Each drone has four of these, so 2,000 a year: the straight strut between a landing skid and the body.

Measure z up the strut from the skid's axis. It leans 21.5° from vertical.
- The skid is 18 mm in diameter and crosses at z = 0.
- Split tees, bored for 18 mm, clamp the strut at its foot and at two cross rails. Their M3 bolts pass through at z = 22, 36, 52.5, 67.5, 241.5 and 256.5 mm, in the plane of the lean.
- At the top, a socket's ledge stands at z = 443.4, and an M3 bolt crosses at 415.4, square to the others.

A hard landing puts 189 N upward on the foot, while the upper rail is tied to the tank and can't spread. The whole gear should weigh about a kilogram. Mud, fertiliser and wash-down are routine.

With clamps at four places and no change of section, plain tube is enough. I saw it from 18 x 15 mm phenolic laminate, which doesn't corrode in fertiliser, and drill all seven cross holes in one jig so that they line up with the tees.

It runs from z = 9.5 to 443.4. The lower end clears the skid by 0.5 mm, so the tee sets the joint and not the saw cut. The upper end meets the socket's ledge.

The upper rail sees the worst bending: 189 N x 88.5 mm = 16.7 N m at the lower of its two bolts. Those holes lie in the plane of the lean, at the most strained fibres, and leave 224 mm³. That makes 75 MPa, which is high for this laminate. The tee's grip relieves the spot somewhat, but I want a proof load on the first legs before the 1.5 mm wall is settled.

CAD program (FreeCAD, mm):

```python
"""Leg."""

import math

import FreeCAD as App
import Part
from FreeCAD import Vector

ARM_Z = 469
SKID_Z = 20
SPLAY = 21.5
LEG_D, LEG_BORE = 18, 15
PLATE_T = 3
CLAMP_Z = 26
DECK = CLAMP_Z + PLATE_T
LEG_TOP = (ARM_Z - DECK - SKID_Z) / math.cos(math.radians(SPLAY))
STUB_GAP = 9.5
SKID_BOLTS = (0, 22, 36)
RAIL_BOLTS = (-7.5, 7.5)
RAILS = (60, 249)
LEG_SEAT = 8
SOCKET_BOLT = 36
TEE_BOLTS = (*SKID_BOLTS, *(rail + b for rail in RAILS for b in RAIL_BOLTS))  # the first goes through the skid


def drill(d, z, along):
    """A hole through both walls of the leg, square to its axis."""
    reach = LEG_D / 2 + 1
    return Part.makeCylinder(d / 2, 2 * reach, Vector(0, 0, z) - along * reach, along)


LEG_BORES = [
    *(drill(3.2, z, Vector(1, 0, 0)) for z in TEE_BOLTS[1:]),
    drill(3.2, LEG_TOP - SOCKET_BOLT, Vector(0, 1, 0)),
]

leg = Part.makeCylinder(LEG_D / 2, LEG_TOP - LEG_SEAT - STUB_GAP, Vector(0, 0, STUB_GAP))
leg = leg.cut(Part.makeCylinder(LEG_BORE / 2, LEG_TOP))
result = leg.cut(LEG_BORES)
Part.show(result)
```
